- Job: joins a light torso shell to the steel skeleton of a standing display figure. One sits at the waist and one at the top of the chest.
- Upright: steel tube, Ø25 mm, passing through the middle at right angles. The joint is permanent.
- Above it lies a flat 4 mm plastic bulkhead with a round hub of 48 mm radius. The flange must stay under that hub.
- The bulkhead has four Ø5.5 mm holes for M5 screws, 32 mm from the tube's axis, at 45° to front and sides. The screws come from above and reach 6 mm below the bulkhead. Nobody can hold a nut underneath.
- Load: shells of under 3 kg, and a hand's push of 30 N about 145 mm from the axis.
- Indoors. Four a year.

The screws come from above with no room for nuts, so the flange itself must hold the threads. In 4 mm steel an M5 thread gets five turns. The push makes 30 × 0.145 = 4.4 N·m; shared by two screws on each side, 45 mm apart, that is about 50 N a screw, which is little.

Mild steel S235 welds directly to the tube. The centre hole is Ø25.3 mm, so the flange slides along the tube to its height before welding.

The outline is a 62 mm square with 8 mm corners. It leaves about 6 mm of steel outside each screw hole, and its corners reach 40.5 mm from the axis, inside the 48 mm hub. A flat plate like this is simply laser-cut, then tapped, and coated together with the frame.

CAD program (FreeCAD, mm):

```python
"""Spine flange."""

from math import cos, radians, sin

import FreeCAD as App
import Part
from FreeCAD import Vector

TUBE_D = 25
FLANGE_W, FLANGE_T, FLANGE_SCREW_R, WELD_GAP = 62, 4, 32, 0.3


def around(radius, angles):
    """Points on a circle, by their angle from the front."""
    return [(radius * sin(radians(t)), -radius * cos(radians(t))) for t in angles]


def holes(shape, places, z, diameter, height):
    return shape.cut([Part.makeCylinder(diameter / 2, height, Vector(x, y, z)) for x, y in places])


FLANGE_SCREWS = around(FLANGE_SCREW_R, (-135, -45, 45, 135))

flange = Part.makeBox(FLANGE_W, FLANGE_W, FLANGE_T, Vector(-FLANGE_W / 2, -FLANGE_W / 2, 0))
corners = [e for e in flange.Edges if abs(e.CenterOfMass.z - FLANGE_T / 2) < 1e-6]
flange = flange.makeFillet(8, corners)
flange = holes(flange, [(0, 0)], 0, TUBE_D + WELD_GAP, FLANGE_T)
flange = holes(flange, FLANGE_SCREWS, 0, 5, FLANGE_T)

result = flange
Part.show(result)
```
